Seals a turning glass tube where it enters a fixed condenser under vacuum.

- Datum: the seat's face in an aluminium flange; positive toward the air side. Sizes in mm.
- Seat: 55 across, with a 48 bore behind it. A dam with a 25 bore begins at +8.5.
- A glass flange, 54 across, clamps the seal against the seat, its face at -3.
- Tube: 22 h9, ground glass, up to 300 rpm, inserted from the air side.
- Pressure difference: 0.1 N/mm². No oil or grease.
- All solvents, up to about 100 °C.
- Users take it out by hand to rinse it.
- Wear must not open it.
- 3,000 a year for new products.

Carbon-filled PTFE meets the solvents and the dry running together; unfilled, it would wear far too fast on the turning glass. It creeps, so the shape has to keep the lip closed. At this volume I turn it from bar, which needs no mould.

A rim 3 thick and 55.08 across presses lightly into the seat, and the glass clamps it. From it a thin sleeve reaches 7 mm toward the air side, 1.5 short of the dam. Air then presses the sleeve inward onto the tube, and deeper vacuum seals harder.

The lip's bore is 21.5, so it grips the tube by 0.25 on the radius, over a land 2 mm long. Its outer end opens to 23 and leads the tube in. Sliding speed is π x 0.022 x 5 = 0.35 m/s.

Round the land, a groove 2 wide with a 23.5 bottom takes a garter spring, which follows wear and creep. The lip is 1 mm thick there.

The part in FreeCAD (millimetres):

```python
"""Seal. The lip points to the air side, so vacuum draws it onto the tube; a garter spring takes up wear and creep.
The seat's face, the brief's datum, lies at z = -70 here; +z points to the air side."""

import FreeCAD as App
import Part
from FreeCAD import Vector

TUBE_D = 22
SEAL_X = -70
SEAL_D = 55
SEAL_T = 3
LIP_END = -63
GARTER_X = -65.4
GARTER_R = 11.75
GARTER_W = 2


def spin(corners):
    """Revolves (r, z) corners about Z."""
    points = [Vector(r, 0, z) for r, z in corners]
    section = Part.Face(Part.makePolygon(points + points[:1]))
    return section.revolve(Vector(0, 0, 0), Vector(0, 0, 1), 360)


LIP_R, LIP_OUTSIDE = TUBE_D / 2 - 0.25, GARTER_R + 0.8
SEAL_BORE = [(LIP_R + 0.75, LIP_END), (LIP_R, GARTER_X + 1), (LIP_R, GARTER_X - 1), (LIP_OUTSIDE, SEAL_X - SEAL_T)]
SEAL_OUTSIDE = [(LIP_OUTSIDE, LIP_END), (LIP_OUTSIDE, GARTER_X - 1), (LIP_OUTSIDE + 0.8, SEAL_X), (SEAL_D / 2 + 0.04, SEAL_X), (SEAL_D / 2 + 0.04, SEAL_X - SEAL_T)]


def make_ring(bore, d, height):
    return spin([(bore / 2, 0), (d / 2, 0), (d / 2, height), (bore / 2, height)])


seal = spin([*SEAL_OUTSIDE, *SEAL_BORE[::-1]])
groove = make_ring(2 * GARTER_R, 2 * LIP_OUTSIDE + 1, GARTER_W)
seal = seal.cut(groove.translated(Vector(0, 0, GARTER_X - GARTER_W / 2)))

result = seal
Part.show(result)
```
